Leaves drift into a pool robot's basket while it moves, and must stay there when it stops or backs up. Design the flap that does this without a motor.

Datum: the hinge axis, crosswise in the basket's mouth, 23 mm under the water. The basket's sides have 3.3 mm holes on this axis, and their inner faces are 97 mm from the middle. Two stainless pins, 3 x 12 mm, go in from outside and reach from 88 to 100 mm; the end that is pressed into the flap has a straight knurl, 0.2 mm over size. The mouth is 176 mm wide at its foot and 10 mm wider 60 mm above, between jambs that the flap shuts against, 4 mm ahead of the axis; its sill is 3 mm above the axis. The flap folds back 80 degrees into the basket.

A foam strip, 160 x 10 x 4 mm, is supplied to lift it. At the slowest speed the stream offers 1.4 mm of head, and half of that should open it. Chlorinated water; 20,000 a year.

So little head calls for a flap that weighs almost nothing in water. PP is slightly lighter than water and stands chlorine, so the foam has little to lift.

The blade is 190 mm wide and 1.6 mm thick, and covers each jamb by about 7 mm at the foot and 4 mm at its top edge. It is 41 mm high, so shut, its edge stands about 18 mm above still water.

Two ribs along the back stiffen the thin blade and hold the foam, 18 mm above the axis. They stand 8.6 mm apart and squeeze the 10 mm strip, so it needs no glue. The pocket's ends are only as high as the foam, so no air is trapped there to hold the flap up.

A 7 mm knuckle at each end takes a pin. Its bore is 0.08 mm under the pin's size and 0.28 mm under the knurl, which bites and still holds when the PP creeps, so the pin stays in the flap and turns in the basket. The flap is injection moulded square to the blade, with a slide for each pin hole.

The model, in build123d:

```python
"""Flap. x is its hinge and z runs up the blade. In still water it floats with its edge above the surface and keeps the leaves in.

A head of 0.7 mm presses it under, half of what the slowest speed gives; going astern shuts it against the jambs."""

from build123d import *

SIDES = (-1, 1)
BASE = (Align.CENTER, Align.CENTER, Align.MIN)
RIB_DRAFT = 0.5
FLAP_HALF = 95
FLAP_H = 41
FLAP_T = 1.6
KNUCKLE_D, KNUCKLE_L, KNUCKLE_X, PIN_D, PIN_L, PIN_X, PIN_GRIP = 7, 10, 96.2, 3, 12, 88, 0.08
FLOAT_L = 160
FLOAT_H = 10
FLOAT_T = 4
FLOAT_AT = 18
FLOAT_GRIP = 1.4
FLAP_RIB, FLAP_RIB_H = 1.5, 9.5


def hole_along(start, way, length, d):
    return Solid.make_cylinder(d / 2, length, Plane(start, z_dir=way))


r, back = KNUCKLE_D / 2, KNUCKLE_D / 2 - FLAP_T
with BuildPart() as flap:
    with Locations((0, r - FLAP_T / 2, 0)):
        Box(2 * FLAP_HALF, FLAP_T, FLAP_H, align=BASE)
    for s in SIDES:
        with BuildSketch(Plane.YZ.offset(s * KNUCKLE_X)):
            Circle(r)
            Polygon((0, 0), (r, 0), (r, r + 0.2), (0, r), align=None)
        extrude(amount=-s * KNUCKLE_L)
        add(hole_along((s * PIN_X, 0, 0), (s, 0, 0), PIN_L, PIN_D - PIN_GRIP), mode=Mode.SUBTRACT)
    with BuildSketch(Plane.XZ.offset(-back)):  # two ribs stiffen the blade and grip the float
        with Locations((0, FLOAT_AT)), GridLocations(0, FLOAT_H - FLOAT_GRIP + FLAP_RIB, 1, 2):
            Rectangle(2 * (KNUCKLE_X - KNUCKLE_L + 2), FLAP_RIB)
    extrude(amount=FLAP_RIB_H, taper=RIB_DRAFT)
    with BuildSketch(Plane.XZ.offset(-back)):  # the ends of the float's pocket are no higher than the float, so that no air is trapped
        with Locations((0, FLOAT_AT)), GridLocations(FLOAT_L - FLOAT_GRIP + FLAP_RIB, 0, 2, 1):
            Rectangle(FLAP_RIB, FLOAT_H)
    extrude(amount=FLOAT_T, taper=RIB_DRAFT)

result = flap.part
```
